This is the one-piece airframe of a 140 g, hand-thrown electric delta that slides to a stop on grass; 20,000 are needed a year, at no more than 35 g each. Take x aft from the root's nose, y outboard and z up, in mm: a motor mount grips the nose face at x = 2 between z = -6.5 and 8, a 50 x 31 x 15 pack centres at x = 72, and a 28.8 x 24.8 controller case at x = 145, all reached from above under a loose cover. Each elevon hinges on the top edge from (341, 24) to (224, 226), with a horn reaching down to z = -14 and a 20 x 8.3 x 16.5 servo 90 ahead of the hinge, its guard reaching z = -15.4. A fin with a tab 25 long and 4.8 thick plugs in from x = 313. Three 5 x 3 magnets in the airframe hold the cover and two of 3 x 1 the fin; a glued film 16 wide is each elevon's hinge; a 37 x 16 receiver stands on edge at x = 161.5, and a 36 x 15 x 5 speed controller beside the pack at x = 62. The hardest pull-up lifts 19 N in all.

At 35 g for some 0.1 m² of wing without its elevons, a plastic shell is out: two 0.5 mm skins weigh about 105 g. I mould the airframe solid in expanded polypropylene of 28 g/l, which comes to about 31 g and recovers from knocks.

The mould opens along z, so every pocket opens straight up or down with draft. The hinge edge stays 5 mm thick inboard and 4 outboard, so that 2 mm beads fill it. The pack's pocket is slightly narrow and grips by the foam's spring, with a bulkhead ahead of it. The controller gets its own shallow seat, which keeps it square to the line of flight.

Servos lie in pockets underneath, and their leads rise through two holes into the bay. Two skids at y = 127 reach z = -19, below horns and guards, and take the slide together with the belly, which reaches z = -15. A groove across the underside at x = 172 takes a 1.5 mm carbon rod to stiffen the span. The fin's slot narrows downward and pinches the tab.

The model, in FreeCAD:

```python
"""Wing."""

import math

import FreeCAD as App
import Part
from FreeCAD import Vector

DRAFT = 1.5  # of the foam mouldings
FINE_DRAFT = 1  # of the nose face and the front of the spine
GLUE = 0.05  # bond line
ROOT_Y, TIP_Y = 21, 228
TIP_NOSE_X, TIP_NOSE_Z = 159, 6
HINGE_IN, HINGE_OUT = Vector(341, 24, 4.5), Vector(224, 226, 7.7)  # the right hinge, on the top face
AIRFOIL = [(0, 0), (0.002, 0.8), (0.25, 1.5), (0.6, 0.85), (1, 0)]  # control points: share of the chord, share of the bulge
BULGE_TOP = (10.2, 3.3)  # at the root, at the tip
BULGE_UNDER = (8.3, 2.4)
EDGE_T = (5, 4)  # thickness at the hinge
HINGE_GAP = 1  # the film's free width: 1.1% of strain and 4 N mm at full throw
NOSE_X = 2  # the face that the motor mount bears on
TAIL_X, TAIL_CORNER_X, TAIL_T = 402, 387, 3
CROWN = [(1, 0), (0.96, 0.72), (0.4, 1.24)]  # control points of half the fuselage's section
BACK = [(-9.5, 19, 19), (5, 24.5, 25), (25, 29.5, 31), (55, 33, 35.5), (95, 34, 36.5), (145, 33, 33.5), (200, 29, 28), (250, 23.5, 22),
        (285, 18, 18.2), (325, 12, 13.7), (365, 6.5, 8.7), (TAIL_X, 1.5, 3.2)]  # x, half width and height of cover and spine
BELLY = [(0, 20, 9), (30, 26, 13), (70, 29, 15), (120, 29, 15), (170, 27, 13.5), (220, 22, 11), (265, 15, 7.5), (310, 6, 1)]
SEAM_X = 250  # between cover and spine
SKID_X, SKID_KNEE_X, SKID_Y, SKID_W, SKID_Z = (224, 274), 256, 127, 10, -19  # ahead of each horn and 5 deeper; it lands on these and the belly
VENT_D, VENT_DEPTH = 3, 0.3  # marks of the moulds' steam vents
WING_VENTS = [(134, 175), (165, 215), (188, 172), (213, 215), (267, 124), (278, 28)]
SPAR_X, SPAR_D, SPAR_REACH, SPAR_Z = 172, 1.5, 205, (-8, 3.5)  # heights at the middle and the ends
RIM_Z = 13
NOSE_BLOCK = (NOSE_X, 39, 19.5, 8)  # its top carries the mount's arms
WIRE_WAY = (13, 42, 9, 0.5)
BATTERY_POCKET = (46.4, 97.6, 15.3, -7)  # as long as the pack, and 0.6 a side narrower where it grips
BULKHEAD = (36, 48, -12.5, 3.5)  # from x, to x, from y, to y: with the pocket's wall it stops the pack at 50 N, and the pack's leads pass beside it
SHELVES = (38.5, 104, 24, -1)  # the fixed leads run beside and behind the pack
NECK = (95, 130, 11, -4)
BOARD_BAY = (123, 226, 15.3, NECK[3])
CASE_SEAT = (129.8, 160.2, 13.2, -6)  # it sets the flight controller square to the line of flight
RECEIVER_NOOK = (142, 186, 17.3, NECK[3])
LID_REBATE = (115, 228.5, 18, 7)
LEAD_POCKET = (187, 217, 25.5, 3)
FINGER_HOLES = [(119, 15), (196, 22)]  # x, diameter
LEAD_HOLE_X, LEAD_HOLE_Y, LEAD_HOLE = 191, 21.5, 6.5
LEAD_GROOVE_W, LEAD_GROOVE_Z = 4, 0.5
MAGNET_D, MAGNET_T, FIN_MAGNET_D, FIN_MAGNET_T = 5, 3, 3, 1  # 6 N a pair on the cover and 1.2 on the fin
COVER_MAGNETS = [(110, 22, 11.4), (110, -22, 11.4), (238, 0, 8.9)]  # where each pair meets
FIN_ROOT, FIN_HEEL = (284.5, 17.5), (TAIL_X, 2.5)  # x, z: the ends of the seat
FIN_TAB = (313, 338, 4.8, 3.5)  # from x, to x, thickness, underside
FIN_MAGNET_X = (297, 357)
TIP_FIN_CANT = 22
FILM_W = 16
FILM_ENDS = (-99, 123)
FILM_RAMP = 15
HORN_ALONG = 103
HORN_HOLES = [(0, -17), (1.6, -12.5)]  # x aft and z up from the hinge at the horn, 5.9 above the root's nose; SERVO_Z and PAD_Z count from there too
ROD_L = 90
SERVO_L, SERVO_T, SERVO_H, SERVO_EARS = 20, 8.3, 16.5, 27.4  # a 4.3 g sub-micro servo
SERVO_TOP = -5.5
SERVO_COLLAR = 2.4
SERVO_EAR_Z = -10
SERVO_LEAD_Z = -19
ARM_L = 10.5
SERVO_Z = HORN_HOLES[0][1] + ARM_L
PAD_Z = SERVO_Z - SERVO_T / 2 - GLUE  # the flat under the wing that carries the guard
GUARD_X, GUARD_W, GUARD_T = (-20, 14), 19, 1  # from the servo's shaft
BLISTER_W = 10.8
MOUNT_W = 43
MOUNT_ARM_X = 30
MOUNT_JAW_X, MOUNT_JAW_W, MOUNT_JAW_Z = 18, 26, -6.5
SIDES = (-1, 1)  # left, right


def tan(degrees):
    return math.tan(math.radians(degrees))


def between(ends, share):
    return ends[0] + (ends[1] - ends[0]) * share


def on_side(point, side):
    return Vector(point.x, side * point.y, point.z)


def plane(origin, x_dir, z_dir):
    return App.Placement(origin, App.Rotation(x_dir, z_dir.cross(x_dir), z_dir, "ZXY"))


def hinge_point(y):
    return between((HINGE_IN, HINGE_OUT), (y - HINGE_IN.y) / (HINGE_OUT.y - HINGE_IN.y))


def hinge_frame(side):
    along = (HINGE_OUT - HINGE_IN).normalize()
    aft = along.cross(Vector(0, 0, 1)).normalize()
    return plane(on_side(HINGE_IN + along * HORN_ALONG, side), on_side(aft, side), on_side(aft.cross(along), side))


def tip_frame(side):
    """The canted face of a wing tip: x aft, y up the slant, z toward the left."""
    return plane(Vector(0, side * TIP_Y, TIP_NOSE_Z), Vector(1, 0, 0), Vector(0, -1, side * tan(TIP_FIN_CANT)))


def seat_z(x):
    return between((FIN_ROOT[1], FIN_HEEL[1]), (x - FIN_ROOT[0]) / (FIN_HEEL[0] - FIN_ROOT[0]))


def half_space(frame, way):
    """All that lies above (1) or below (-1) a plane."""
    size = 1000
    box = Part.makeBox(size, size, size, Vector(-size / 2, -size / 2, 0 if way > 0 else -size))
    return box.transformed(frame.toMatrix())


def prism(points, half, y=0):
    """A profile of x and z, extruded by half to each side of y."""
    corners = [Vector(x, y - half, z) for x, z in points]
    return Part.Face(Part.makePolygon(corners + corners[:1])).extrude(Vector(0, 2 * half, 0))


def bezier(points):
    curve = Part.BezierCurve()
    curve.setPoles(points)
    return curve.toShape()


def block(x0, x1, y0, y1, z0, z1, radius=0, draft=DRAFT, on=App.Placement()):
    """A pad or pocket: a rectangle at z0 that narrows by its draft on the way to z1."""
    y0, y1 = min(y0, y1), max(y0, y1)
    inset = abs(z1 - z0) * tan(draft)
    low, high = (0, inset) if z1 > z0 else (inset, 0)
    # a wedge narrows along y, so it is drawn lying down
    pad = Part.makeWedge(x0 + low, min(z0, z1), -y1 + low, -y1 + high, x0 + high,
                         x1 - low, max(z0, z1), -y0 - low, -y0 - high, x1 - high)
    pad.rotate(Vector(0, 0, 0), Vector(1, 0, 0), 90)
    if radius:
        pad = pad.makeFillet(radius, [e for e in pad.Edges if e.BoundBox.ZLength > 0.1])
    return pad.transformed(on.toMatrix())


def pin(x, y, z0, z1, d, draft=DRAFT):
    """A round pocket that is d across at z1 and widens toward z0."""
    depth = abs(z1 - z0)
    return Part.makeCone(d / 2, d / 2 + depth * tan(draft), depth, Vector(x, y, z1), Vector(0, 0, z0 - z1))


def wing_corners(y):
    """x and z of the nose, and of the top, middle and underside of the hinge face, at that place along the span."""
    share = (y - ROOT_Y) / (TIP_Y - ROOT_Y)
    x, top, nose_z = hinge_point(y).x - HINGE_GAP / 2, hinge_point(y).z + 0.1, TIP_NOSE_Z * share
    return (TIP_NOSE_X * share, nose_z), (x - 0.15, top), (x, nose_z), (x - 0.1, top - between(EDGE_T, share))


def airfoil(nose, end, bulge):
    return [(between((nose[0], end[0]), s), between((nose[1], end[1]), s) + bulge * f) for s, f in AIRFOIL]


def wing_panels():
    sections = []
    for y in (-TIP_Y - 4, -ROOT_Y, ROOT_Y, TIP_Y + 4):
        nose, top, middle, under = wing_corners(abs(y))
        share = (abs(y) - ROOT_Y) / (TIP_Y - ROOT_Y)
        upper = [Vector(x, y, z) for x, z in airfoil(nose, top, between(BULGE_TOP, share))]
        lower = [Vector(x, y, z) for x, z in airfoil(nose, under, -between(BULGE_UNDER, share))[::-1]]
        knee = Vector(middle[0], y, middle[1])
        sections.append(Part.Wire([bezier(upper), Part.makeLine(upper[-1], knee), Part.makeLine(knee, lower[0]), bezier(lower)]))
    panels = Part.makeLoft(sections, True, True)
    for side in SIDES:
        panels = panels.cut(half_space(tip_frame(side), -side))
    return panels


def hull(rows, way):
    sections = []
    for x, half, high in rows:
        side = [(half * a, way * high * b) for a, b in CROWN]
        points = [Vector(x, a, b) for a, b in side + [(-a, b) for a, b in reversed(side)]]
        sections.append(Part.Wire([bezier(points), Part.makeLine(points[-1], points[0])]))
    return Part.makeLoft(sections, True, False, False, 8)


def back():
    return hull(BACK, 1)


def tail():
    """The fixed part of the trailing edge between the elevons."""
    _, top, _, under = wing_corners(ROOT_Y)
    corners = [Vector(top[0] - 8, -ROOT_Y, 0), Vector(TAIL_CORNER_X, -ROOT_Y, 0), Vector(TAIL_X + 1, 0, 0),
               Vector(TAIL_CORNER_X, ROOT_Y, 0), Vector(top[0] - 8, ROOT_Y, 0)]
    outline = Part.makePolygon(corners + corners[:1])
    narrowed = outline.makeOffset2D(-EDGE_T[0] * tan(DRAFT), 2)
    lower, upper = [Part.makeLoft([outline, narrowed.translated(Vector(0, 0, way * EDGE_T[0]))], True, True) for way in (-1, 1)]
    profile = [(top[0] - 5, top[1] - 1), (under[0] - 5, under[1] + 0.2), under, (TAIL_X, -TAIL_T * 0.6), (TAIL_X, TAIL_T * 0.3), top]
    return lower.fuse(upper).common(prism(profile, 2 * ROOT_Y))


def spine():
    front = plane(Vector(SEAM_X, 0, 0), Vector(0, 1, 0), Vector(1, 0, -tan(FINE_DRAFT)))
    ridge = back().cut(half_space(front, -1))
    # the fin's seat
    seat = [(x, seat_z(x)) for x in (FIN_ROOT[0] - 0.5, TAIL_X + 5)] + [(TAIL_X + 5, 30), (FIN_ROOT[0] - 40, 30)]
    return ridge.cut(prism(seat, ROOT_Y))


def skid(side):
    """A runner along the line of flight"""
    profile = [(SKID_X[0], 2), (SKID_KNEE_X, SKID_Z), (SKID_X[1] + 1, SKID_Z), (SKID_X[1] + 1, 2)]
    runner = prism(profile, SKID_W, side * SKID_Y)
    knee = Vector(SKID_KNEE_X, side * SKID_Y, SKID_Z)
    runner = runner.makeFillet(15, [e for e in runner.Edges if (e.CenterOfMass - knee).Length < 0.01])
    return runner.common(block(SKID_X[0] - 5, SKID_X[1], side * (SKID_Y - SKID_W / 2), side * (SKID_Y + SKID_W / 2), 2.5, SKID_Z - 1, 3, 3))


def vent_mark(point):
    """The ball that leaves a dimple in a top face."""
    radius = (VENT_D ** 2 / 4 + VENT_DEPTH ** 2) / (2 * VENT_DEPTH)
    return Part.makeSphere(radius, point + Vector(0, 0, radius - VENT_DEPTH), Vector(1, 0, 0))


def wing_body():
    """The airframe's outside: panels, tail, spine, belly, the block under the mount, the pads round the servos and the skids."""
    parts = [tail(), spine(), hull(BELLY, -1)]
    parts.append(block(0, NOSE_BLOCK[1], -NOSE_BLOCK[2], NOSE_BLOCK[2], 0.2, NOSE_BLOCK[3]))
    for side in SIDES:
        parts.append(block(GUARD_X[0] - ROD_L - 8, GUARD_X[1] - ROD_L + 6, side * (SERVO_LEAD_Z - 10), side * (GUARD_W / 2 + 6.5), SERVO_Z, PAD_Z, 4, 45, hinge_frame(side)))
        parts.append(skid(side))
    body = wing_panels()
    for part in parts:
        body = body.fuse(part)
    # the nose face
    nose = [(NOSE_X, 0), (NOSE_X + 20 * tan(FINE_DRAFT), 20), (-5, 20), (-5, -20), (NOSE_X + 20 * tan(FINE_DRAFT), -20)]
    return body.cut(prism(nose, 2 * ROOT_Y)).removeSplitter()


def wing_pockets_above():
    wire_way, shelves = [block(x0, x1, -half, half, RIM_Z, floor, 2.5) for x0, x1, half, floor in (WIRE_WAY, SHELVES)]
    front = wire_way.fuse(shelves).cut(block(*BULKHEAD, SHELVES[3] - 1, RIM_Z + 1, 1.5))
    pockets = [front, *[block(x0, x1, -half, half, RIM_Z, floor, 2.5) for x0, x1, half, floor in (BATTERY_POCKET, NECK, BOARD_BAY, CASE_SEAT, LID_REBATE, LEAD_POCKET)]]
    pockets.append(block(*RECEIVER_NOOK[:2], 0, RECEIVER_NOOK[2], RIM_Z, RECEIVER_NOOK[3], 1.5))
    pockets.append(block(0, MOUNT_ARM_X + 1, -MOUNT_W / 2 - 0.3, MOUNT_W / 2 + 0.3, RIM_Z, NOSE_BLOCK[3]))
    pockets += [pin(x, y, z + 3, z - MAGNET_T, MAGNET_D + GLUE) for x, y, z in COVER_MAGNETS]
    pockets += [pin(x, 0, seat_z(x) + 3, seat_z(x) - FIN_MAGNET_T, FIN_MAGNET_D + GLUE) for x in FIN_MAGNET_X]
    half = FIN_TAB[2] / 2  # the slot's draft pinches the tab
    pockets.append(block(FIN_TAB[0] - 0.5, FIN_TAB[1] + 0.5, -half, half, FIN_ROOT[1], FIN_TAB[3] - 0.5, draft=0.6))
    panels = wing_panels()
    for side in SIDES:  # lands for the hinge films, which blend into the top
        run = 0.5 + 1.5 / tan(FILM_RAMP)
        pockets.append(block(-FILM_W / 2 - run, HINGE_GAP + run, side * (FILM_ENDS[0] - run), side * (FILM_ENDS[1] + run), 1.5, 0, draft=90 - FILM_RAMP, on=hinge_frame(side)))
        for x, y in WING_VENTS:
            plumb = Part.makeLine(Vector(x, side * y, RIM_Z), Vector(x, side * y, -RIM_Z))
            top = max(v.Z for v in plumb.common(panels).Vertexes)
            pockets.append(vent_mark(Vector(x, side * y, top)))
    return pockets


def servo_lead_exit(side):
    return hinge_frame(side).multVec(Vector(SERVO_T / 2 - SERVO_L - ROD_L, side * SERVO_LEAD_Z, SERVO_Z))


def spar_line(drop=0):
    return [(-SPAR_REACH, SPAR_Z[1] - drop), (0, SPAR_Z[0] - drop), (SPAR_REACH, SPAR_Z[1] - drop)]


def wing_pockets_below():
    """Finger holes, and the seats of servos, leads, spar and the mount's jaw"""
    low = -max(row[2] for row in BELLY) - 1
    pockets = [pin(x, 0, low, NECK[3] + 0.5, d, 4) for x, d in FINGER_HOLES]
    pockets.append(block(0, MOUNT_JAW_X + 1, -MOUNT_JAW_W / 2 - 0.6, MOUNT_JAW_W / 2 + 0.6, low, MOUNT_JAW_Z))
    for side in SIDES:
        frame, floor, mouth = hinge_frame(side), SERVO_Z + SERVO_T / 2, PAD_Z - 4
        rear, middle = SERVO_T / 2 - ROD_L, (SERVO_T - SERVO_L) / 2 - ROD_L
        pockets.append(block(GUARD_X[0] - ROD_L - 0.5, GUARD_X[1] - ROD_L + 0.5, -GUARD_W / 2 - 0.5, GUARD_W / 2 + 0.5, mouth, PAD_Z, 2, on=frame))
        pockets.append(block(rear - SERVO_L - 0.4, rear + 0.4, side * (SERVO_TOP - SERVO_H - 0.4), side * (SERVO_TOP + SERVO_COLLAR), mouth, floor, on=frame))
        pockets.append(block(middle - SERVO_EARS / 2 - 0.6, middle + SERVO_EARS / 2 + 0.6, side * (SERVO_EAR_Z - 1.3), side * (SERVO_EAR_Z + 1.3), mouth, floor, on=frame))
        pockets.append(block(-ROD_L - ARM_L, -ROD_L + ARM_L, -BLISTER_W / 2 + GUARD_T, BLISTER_W / 2 - GUARD_T, mouth, floor, on=frame))
        hole, start = Vector(LEAD_HOLE_X, side * LEAD_HOLE_Y, 0), servo_lead_exit(side)
        start.z = 0
        pockets.append(block(0, (start - hole).Length + 1.5, -LEAD_GROOVE_W / 2 - 0.4, LEAD_GROOVE_W / 2 + 0.4, low, LEAD_GROOVE_Z, on=plane(hole, start - hole, Vector(0, 0, 1))))
        pockets.append(pin(hole.x, hole.y, low, LEAD_POCKET[3] + 0.5, LEAD_HOLE))
    sections = []
    half, depth = SPAR_D / 2 + GLUE, 9
    for y, z in spar_line(-SPAR_D / 2):
        profile = [(half, 0), (-half, 0), (-half - depth * tan(DRAFT), -depth), (half + depth * tan(DRAFT), -depth)]
        corners = [Vector(SPAR_X + a, y * (1 + 1 / SPAR_REACH), z + b) for a, b in profile]
        sections.append(Part.makePolygon(corners + corners[:1]))
    groove = Part.makeLoft(sections, True, True)
    return pockets + [groove]


def make_wing():
    wing = wing_body()
    for pocket in wing_pockets_above() + wing_pockets_below():
        wing = wing.cut(pocket)
    return wing.removeSplitter()


result = make_wing()
Part.show(result)
```
